This panel is what the customer sees first: the face, ruff and forelegs of a lying plush cat. Datum: the floor under the middle of the head; y runs back, z up, mm.

The head is turned 19° to the cat's left. In the head's own axes the eyes sit at (±23.5, -61, 149), the nose at (0, -78, 127) and the ears at (±47, -20, 196), tilted 36° outward and 14° forward. Eyes and nose have flat backs and 5 mm stems, which clamp the cloth to a stiff plate behind it and must hold 90 N. Soft vinyl paw pads, 26 by 23 mm, are sewn to the soles of the forepaws, at (63, -87, 11.5) and (7, -113, 11.5) from the datum.

The panel is sewn to the two flank panels in the plane y = 48 and to the belly panel at the floor. Fibre fills it from inside. Touch sensors work through it, so it should stay thin. It is stroked daily and wiped, not washed. The carton allows 260 of height. We need 20,000 a year.

Polyester pile cloth, 1.5 mm thick with its pile laid, is soft to stroke and thin enough to sense through. Flat cloth cannot take this shape in one piece, so it is die-cut in gores and sewn, and the seams hide under the pile. The dies cut each gore with 6 mm of cloth beyond every seam, those to the flank and belly panels too, and this allowance turns inward. Gores cut to the seam lines alone would lose 12 mm of cloth at each seam between two of them, and the panel would come out too small. The model shows the panel as sewn, edge to edge, so the gores' seam lines are taken from it and the allowance is added outside them.

With its ruff and breast the head is 186 mm wide before the locks of hair and 221 mm high. Muzzle, cheeks and chin are soft mounds, the muzzle about 15 mm proud, with a shallow fold for the mouth. Long locks would bury that fold, so the pile is short over the face and grows longer towards the ruff.

The cloth lies flat where other parts sit: 10 mm round each eye, 6 mm round the nose, 20 mm round each ear's foot and 14 mm round the middle of each forepaw's sole. There the eyes' felt and the nose's back meet the fur without a gap that a finger could get under. Three 5.2 mm holes let the stems through. They are only 0.2 mm over the stems, so the clamped cloth keeps its area.

The model, in CadQuery:

```python
"""Front fur, as sewn. Its gores are cut with 6 mm of cloth beyond every seam, which turns inward and is left off."""

import math
import cadquery as cq

FUR = 1.5  # polyester pile cloth: backing and laid pile
HEAD_TURN = 19  # the head looks this far aside from the trunk
LEGS_TURN, LEGS_ASIDE = 6, 4  # and the forelegs lie this much further round and aside, under the soft neck
BREAST = -62  # front of the breast, from the middle of the head
SEAM_NAPE = 48
BUST = [  # breast, ruff and head, from the floor up
    (-12, -66, 66, -54, 50, 0, 2.3), (8, -74, 74, -66, 60, 0, 2.3), (36, -82, 82, -68, 70, 0, 2.3),
    (56, -88, 88, -68, 79, 0, 2.3), (72, -93, 93, -69, 85, 0, 2.3), (90, -93, 93, -68, 86, 0, 2.3),
    (106, -90, 90, -65, 83, 0, 2.3), (128, -88, 88, -64, 75, 0, 2.3), (150, -83, 83, -62, 69, 0, 2.3),
    (166, -76, 76, -60, 65, 0, 2.35), (182, -67, 67, -55, 59, 0, 2.4), (198, -57, 57, -46, 50, 0, 2.4),
    (210, -47, 47, -34, 39, 0, 2.4), (217, -36, 36, -22, 27, 1, 2.3), (220, -21, 21, -12, 16, 2, 2.1), (221, -2, 2, 1, 3, 2, 2)]
FORELEG = [  # paw to elbow
    (-127, 45, 49, 23, 27, 25, 2), (-126, 38, 55, 17, 33, 25, 2), (-123, 30, 60, 10, 37, 23, 2), (-118, 25, 64, 5, 41, 22, 2.1),
    (-107, 20, 70, -3, 46, 21, 2.2), (-97, 20, 72, -5, 47, 20, 2.2), (-89, 22, 79, -9, 48, 17, 2.2),
    (-80, 22, 96, -15, 53, 12, 2.2), (-64, 12, 113, -20, 63, 10, 2.3), (-42, -8, 124, -26, 80, 12, 2.4),
    (-14, -30, 127, -30, 98, 15, 2.5), (12, -32, 121, -28, 102, 18, 2.5), (36, -24, 107, -24, 95, 20, 2.4),
    (58, -12, 88, -14, 79, 22, 2.3), (78, 2, 62, 2, 56, 26, 2.1), (88, 18, 32, 22, 36, 28, 2)]
TRUNK = [  # shoulders to the root of the tail
    (-10, -66, 66, -18, 112, 36, 2.3), (40, -80, 80, -24, 126, 36, 2.4), (90, -80, 80, -28, 118, 34, 2.4),
    (140, -79, 79, -28, 108, 24, 2.3), (195, -80, 80, -26, 109, 32, 2.35), (240, -75, 75, -22, 106, 42, 2.5),
    (268, -63, 63, -16, 99, 46, 2.7), (283, -47, 47, 10, 93, 54, 2.5), (292, -28, 28, 35, 90, 62, 2.05), (297, -17, 17, 46, 80, 63, 2)]
EYE_X, EYE_Z, EYE_SEAT = 23.5, 149, -61
NOSE_Z, NOSE_SEAT = 127, -78
EAR_AT, EAR_SPREAD, EAR_LEAN = (47, -20, 196), 36, 14  # middle of the ear's opening at its foot; tilt outward and forward
SOLE_AT, SOLE_ROLL, SOLE_TOE = (31, -106, 11.5), 46, 12  # the paws are rolled onto their outer edges
MOUNDS = [(0, 124, 42, 34, 5), (12.5, 118, 20, 15, 6), (0, 107, 20, 11, 2.5), (0, 138, 22, 30, 1.2), (46, 128, 28, 26, 2)]
MOUTH = [(0, 121), (0, 113), (5, 110), (12, 109), (19, 111), (24, 115), (26, 119)]  # the path of the mouth's fold, x and z
MOUTH_DEEP, MOUTH_WIDE = 1.5, 3.5
LOCK_LONG, LOCK_HIGH = 56, 3.2  # the long pile falls in locks
HEAD = cq.Location((0, 0, 0), (0, 0, HEAD_TURN))
LEGS = HEAD * cq.Location((-LEGS_ASIDE, BREAST, 0), (0, 0, LEGS_TURN)) * cq.Location((0, -BREAST, 0))


def ease(value, low, high):
    """0 at low, 1 at high, smooth between."""
    t = min(max((value - low) / (high - low), 0), 1)
    return t * t * (3 - 2 * t)


def even(rows, count):
    """Rows at even steps, on curves that pass through the given ones and never overshoot them."""
    steps = [math.hypot(b[0] - a[0], max(abs(v - u) for u, v in zip(a[1:5], b[1:5]))) for a, b in zip(rows, rows[1:])]
    rates = [[(v - u) / h for u, v in zip(a, b)] for a, b, h in zip(rows, rows[1:], steps)]
    slopes = [rates[0], *([2 * p * q / (p + q) if p * q > 0 else 0 for p, q in zip(a, b)] for a, b in zip(rates, rates[1:])), rates[-1]]
    out = []
    for i in range(count):
        s, k = i * sum(steps) / (count - 1), 0
        while k < len(steps) - 1 and s > steps[k]:
            s, k = s - steps[k], k + 1
        t, h = s / steps[k], steps[k]
        out.append([(1 + 2 * t) * (1 - t) ** 2 * a + t * (1 - t) ** 2 * h * p + t * t * (3 - 2 * t) * b + t * t * (t - 1) * h * q
                    for a, b, p, q in zip(rows[k], rows[k + 1], slopes[k], slopes[k + 1])])
    return out, sum(steps)


def ring(row, turns, upright):
    """Points round one row. They start at the back of an upright pad, and under a lying one."""
    s, a0, a1, b0, b1, mid, n = row
    points = []
    for t in turns:
        across, deep = math.sin(t), math.cos(t) if upright else -math.cos(t)
        r = (abs(across) ** n + abs(deep) ** n) ** (-1 / n)
        a, b = (a0 + a1) / 2 + (a1 - a0) / 2 * r * across, mid + (b1 - mid if deep > 0 else mid - b0) * r * deep
        points.append((a, b, s) if upright else (a, s, b))
    return points


def swell(rings, heights):
    """The rings moved out along the surface's normal. The first and last stay flat."""
    out, last = [], len(rings) - 1
    for i, points in enumerate(rings):
        moved = []
        for j, p in enumerate(points):
            u = [b - a for a, b in zip(points[j - 1], points[(j + 1) % len(points)])]
            v = [b - a for a, b in zip(rings[max(i - 1, 0)][j], rings[min(i + 1, last)][j])]
            normal = (v[1] * u[2] - v[2] * u[1], v[2] * u[0] - v[0] * u[2], v[0] * u[1] - v[1] * u[0])
            scale_by = heights(i, j, p) / math.hypot(*normal)
            moved.append(tuple(a + b * scale_by for a, b in zip(p, normal)))
        if i in (0, last):
            along = min(range(3), key=lambda k: max(p[k] for p in points) - min(p[k] for p in points))
            level = sum(p[along] for p in moved) / len(moved)
            moved = [(*p[:along], level, *p[along + 1:]) for p in moved]
        out.append(moved)
    return out


def lock(across, along, count):
    """Height, 0 to 1, of the locks at a place on a pad with count of them round it: across is 0 to 1, along is in mm with the nap."""
    course, high = along / (LOCK_LONG / 2), 0
    for row in range(math.floor(course) - 2, math.floor(course) + 2):
        place = abs(across - 0.5) * count - row % 2 / 2
        for column in range(math.floor(place) - 1, math.floor(place) + 3):
            odd, odder = (row * 0.377 + column * 0.618) % 1, (row * 0.755 + column * 0.293) % 1  # no two locks are alike
            t = (course - row - 0.6 * (odd - 0.5)) / 2
            if 0 < t < 1:
                side = (place - column - 0.3 * (odder - 0.5) * (2 * t - 0.5)) / (0.8 - 0.3 * t)
                high += (ease(t, 0, 0.72) * ease(t, 1, 0.72) * ease(abs(side), 1, 0) * (0.7 + 0.3 * odder)) ** 2
    return math.sqrt(high)


def seat(p, plane, flat, fade, behind=24):
    """Draws a point onto a flat seat: wholly within flat of its middle, not at all beyond fade or from further behind it."""
    origin, normal = plane
    offset = [a - b for a, b in zip(p, origin)]
    high = sum(a * b for a, b in zip(offset, normal))
    away = math.sqrt(max(sum(a * a for a in offset) - high * high, 0))
    pull = ease(away, fade, flat) * ease(high, 24, 14) * ease(-high, behind, behind - 10)
    return tuple(a - b * high * pull for a, b in zip(p, normal))


EAR = cq.Location(EAR_AT, (0, EAR_SPREAD, 0)) * cq.Location((0, 0, 0), (EAR_LEAN, 0, 0))
SOLE = cq.Location(SOLE_AT, (0, 180 + SOLE_ROLL, 0)) * cq.Location((0, 0, 0), (SOLE_TOE, 0, 0))
EAR_SEAT = ((EAR * cq.Location((0, 5, 0))).toTuple()[0], cq.Plane(EAR).zDir.toTuple())
SOLE_SEAT = (SOLE_AT, cq.Plane(SOLE).zDir.toTuple())


def face(p):
    """A point of the bust with muzzle, cheeks, chin, mouth and the seats of eyes, nose and ears."""
    x, y, z = abs(p[0]), p[1], p[2]
    if y < 0:
        for mx, mz, wide, tall, high in MOUNDS:
            y -= high * sum(ease(math.hypot((x - side) / wide, (z - mz) / tall), 1.15, 0) for side in (mx, -mx))
        near = 99
        for (ax, az), (bx, bz) in zip(MOUTH, MOUTH[1:]):
            t = min(max(((x - ax) * (bx - ax) + (z - az) * (bz - az)) / ((bx - ax) ** 2 + (bz - az) ** 2), 0), 1)
            near = min(near, math.hypot(x - ax - t * (bx - ax), z - az - t * (bz - az)))
        y += MOUTH_DEEP * ease(near, MOUTH_WIDE * 1.3, 0)
    x, y, z = seat((x, y, z), ((EYE_X + 1.5, EYE_SEAT, EYE_Z), (0, -1, 0)), 10, 24)
    x, y, z = seat((x, y, z), ((0, NOSE_SEAT, NOSE_Z), (0, -1, 0)), 6, 14)
    x, y, z = seat((x, y, z), EAR_SEAT, 20, 38)
    return math.copysign(x, p[0]), y, z


def bust_pile(p):
    x, y, z = p
    shorn = ease(math.hypot(x / 1.25, z - 146), 66, 40) * ease(y, -10, -35)
    ear = ease(math.dist((abs(x), y, z), EAR_SEAT[0]), 40, 24)
    return (1 - shorn) * (1 - ear) * 1.25 * ease(z, 212, 100) * (1 - 0.4 * ease(y, 0, 50))


PADS = {
    "bust": (BUST, True, 92, 144, 0.42, 38, face, bust_pile),
    "foreleg": (FORELEG, False, 52, 72, 0.4, 24, lambda p: seat(p, SOLE_SEAT, 14, 24, 10), lambda p: ease(p[1], -88, -62) * ease(p[1], 70, 30) * ease(p[0], 25, 55) * ease(p[2], 92, 62)),
    "trunk": (TRUNK, False, 44, 72, 0.45, 24, lambda p: p, lambda p: 0.9 * ease(p[1], 286, 262)),
}


def pad_rings(name, depth):
    """The sections of a pad, depth under the outside of the fur."""
    rows, upright, count, round_count, crowd, lock_count, shape, pile = PADS[name]
    rows, length = even(rows, count)
    turns = [t + crowd * math.sin(t) for t in (2 * math.pi * j / round_count for j in range(round_count))]
    rings = [[shape(p) for p in ring(row, turns, upright)] for row in rows]
    along = lambda i: length * (1 - i / (count - 1) if upright else i / (count - 1))
    rings = swell(rings, lambda i, j, p: LOCK_HIGH * pile(p) * ease(p[2], 2, 14) * lock(turns[j] / 2 / math.pi, along(i), lock_count))
    return swell(rings, lambda i, j, p: -depth) if depth else rings


def pad(name, depth):
    """A pad as one solid, lofted through its sections."""
    first, *rings = pad_rings(name, depth)
    close = [tuple(a + (b - a) * 0.2 for a, b in zip(p, q)) for p, q in zip(first, rings[0])]  # this keeps the paw's tip fair
    rings = [first, close, *rings] if name == "foreleg" else [first, *rings]
    wires = []
    for points in rings:
        edge = cq.Edge.makeSpline([cq.Vector(*p) for p in points], periodic=True, parameters=list(range(len(points) + 1)))
        wires.append(cq.Wire.assembleEdges([edge]))
    return cq.Solid.makeLoft(wires)


FAR = 300  # beyond the cat on every side, but for its tail


def figure(depth):
    """Bust, trunk and forelegs as one solid, depth under the outside of the fur."""
    fore = pad("foreleg", depth)
    body = pad("bust", depth).moved(HEAD).fuse(
        fore.moved(LEGS), fore.mirror("YZ").moved(LEGS), pad("trunk", depth))
    return cq.Workplane(obj=body.clean())


STEM_HOLE = 5.2
EYES = [HEAD * cq.Location((side * EYE_X, EYE_SEAT, EYE_Z), (90, 0, 0)) for side in (1, -1)]
NOSE = HEAD * cq.Location((0, NOSE_SEAT, NOSE_Z), (90, 0, 0))

# the part of the coat that lies before the nape seam
zone = cq.Workplane("XY", origin=(-FAR, -FAR, FUR)).box(2 * FAR, SEAM_NAPE + FAR, FAR - FUR, centered=False)
stems = cq.Workplane("XY").pushPoints([*EYES, NOSE]).cylinder(6 * FUR, STEM_HOLE / 2)

# face, ruff and forelegs: the seams between their gores lie under the pile and are left off
result = figure(0).intersect(zone).cut(figure(FUR)).cut(stems)
```
